Two propellers of 597 mm radius turn on one upright axis inside a lens-shaped hull, 2,400 mm in radius and 366 mm in half height. The axis stands 1,540 mm from the hull's centre. The hull's sections part along a vertical plane through this axis and the hull's centre; each section brings half of the duct wall.

- Leave at least 5 mm round the propellers, and guide air in and out smoothly.
- Stop 1 mm short of the parting plane.
- A 63.5 mm arm lies in that plane at mid-height and enters through the inboard wall.
- Hull skins, 0.76 mm thick, end on a circle of 685 mm radius centred 12 mm outboard of the axis. They are glued to the duct.
- On the outboard side, two M6 screws at mid-height, 8° and 11.5° from the arm's line, tie the wall to the arm's end. Together they carry 640 N.
- Outdoor use; 120 a year.

The wall flares outward at top and bottom. A whole ring of that shape would lock in a two-part press tool, but a half opens freely, so the parting plane suits the process as well. I press it from 0.76 mm annealed sheet, 5052-O, and trim it. The lips' edge has a radius of about 703 mm against 605 mm in the bore, so it stretches by up to 703 / 605 − 1 = 16%. The harder H32 tears at about 10%; annealed sheet bears about 20%, if the blank's edge is smoothed first.

The bore has a radius of 605 mm, which leaves 8 mm round the propellers where the wall is straight. Lips of about 100 mm radius lead the air in and out. They run on 18 mm beneath the skins as a glue land. The whole lip lies 0.86 mm under the hull's outer face, so the skins' edge stands proud of it by 0.76 mm of skin and 0.1 mm of glue. The air drawn in passes this as a small step down.

Half of a 70 mm hole in the inboard edge clears the arm by 3.25 mm all round. The two outboard holes are 9 mm, for M6 rivet nuts, since the sheet is too thin to thread. At 320 N each, the bearing stress is 320 / (9 × 0.76) = 47 MPa, under the annealed sheet's yield strength of 65 MPa.

Short exposed edges are rounded by 0.3 mm, and the wall is painted.

The model, in build123d:

```python
"""Half duct."""

import math
from functools import cache
from build123d import *

SKIN = 0.76
BOND = 0.1  # glue line
EDGE_ROUND = 0.3
HULL_R, HULL_H = 2400, 366
SECTOR = 60
SEAM = 1
DUCT_AT, THROAT_R, LIP_R = 1540, 605, 100
MOUTH_AT, MOUTH_R, LAP = DUCT_AT + 12, 685, 18  # where the skins end on the duct lips
ARM_NOTCH_D = 70
RIVET_NUT = {6: (9, 13, 14, 6.5, 7.2), 8: (11, 16, 16.5, 8, 9)}  # hole, head, length under the head, thread, bore of the neck
TIP_SCREWS = (8, 11.5)
UP = (Align.CENTER, Align.CENTER, Align.MIN)
ALONG_X = Rot(Y=90)


def polar(radius, degrees):
    return radius * math.cos(math.radians(degrees)), radius * math.sin(math.radians(degrees))


TIP_HOLES = [Pos(DUCT_AT, 0) * Rot(Z=a) * Pos(THROAT_R - BOND / 2, 0) * Rot(Y=-90) for a in TIP_SCREWS]


def lens_section(inset):
    """The upper half of the hull's radial section, this far under its outer face."""
    turns = [math.radians(a) for a in range(0, 79, 3)]
    normals = [Vector(HULL_H * math.cos(a), HULL_R * math.sin(a)).normalized() for a in turns]
    points = [Vector(HULL_R * math.cos(a), HULL_H * math.sin(a)) - n * inset for a, n in zip(turns, normals)]
    ends = [Vector(-HULL_R * math.sin(a), HULL_H * math.cos(a)) for a in (turns[0], turns[-1])]
    with BuildSketch() as section:
        with BuildLine():
            add(Edge.make_spline(points, ends, parameters=turns, scale=False))
            Polyline(points[-1], (points[-1].X, 0), points[0])
        make_face()
    return section.sketch


@cache
def hull(inset, ducts=(-SECTOR / 2, SECTOR / 2)):
    """The upper half of the hull round the ducts at these bearings, this far under its outer face, with their rounded lips."""
    throat = THROAT_R - SKIN - BOND + inset
    with BuildPart() as body:
        with BuildSketch(Plane.XZ.rotated((0, 0, -SECTOR - 5))):
            add(lens_section(inset))
        revolve(axis=Axis.Z, revolution_arc=2 * SECTOR + 10)
        for bearing in ducts:
            centre = polar(DUCT_AT, bearing)
            with Locations(centre):
                Cylinder(throat, 3 * HULL_H, rotation=(0, 0, bearing + (90 if bearing > 0 else -90)), mode=Mode.SUBTRACT)
            fillet([e for e in body.edges().filter_by(GeomType.BSPLINE) if abs(math.dist(tuple(e @ 0.5)[:2], centre) - throat) < 0.1], LIP_R - inset)
    return body.part


def trimmed_edges(pressing, way):
    """The edges round that side of a pressing which looks this way."""
    side = [f for f in pressing.faces() if f.area > SKIN * f.outer_wire().length and f.normal_at().dot(way) > 0]
    edges = [e for f in side for e in f.outer_wire().edges()]
    return ShapeList(e for e in edges if edges.count(e) == 1)


def at_seam(edge):
    """The edges at the seam and the arm's notch are short; the long ones lie under the skins."""
    return edge.length < HULL_H


@cache
def pressed_duct():
    with BuildPart() as duct:
        with Locations((MOUTH_AT, 0)):
            Cylinder(MOUTH_R + LAP, HULL_H, align=UP)
        split(bisect_by=Plane.ZX.offset(SEAM))
        add(hull(SKIN + BOND, (0,)), mode=Mode.INTERSECT)
        add(hull(2 * SKIN + BOND, (0,)), mode=Mode.SUBTRACT)
        mirror(about=Plane.XY)
        with Locations(Pos(DUCT_AT - THROAT_R, 0) * ALONG_X):
            Cylinder(ARM_NOTCH_D / 2, 40, mode=Mode.SUBTRACT)
        with Locations(*TIP_HOLES):
            Cylinder(RIVET_NUT[6][0] / 2, 10, mode=Mode.SUBTRACT)
    return duct.part


@cache
def make_half_duct():
    with BuildPart() as duct:
        add(pressed_duct())
        fillet(trimmed_edges(duct, -Axis.Y.direction).filter_by(at_seam), EDGE_ROUND)
    return duct.part


result = make_half_duct()
```
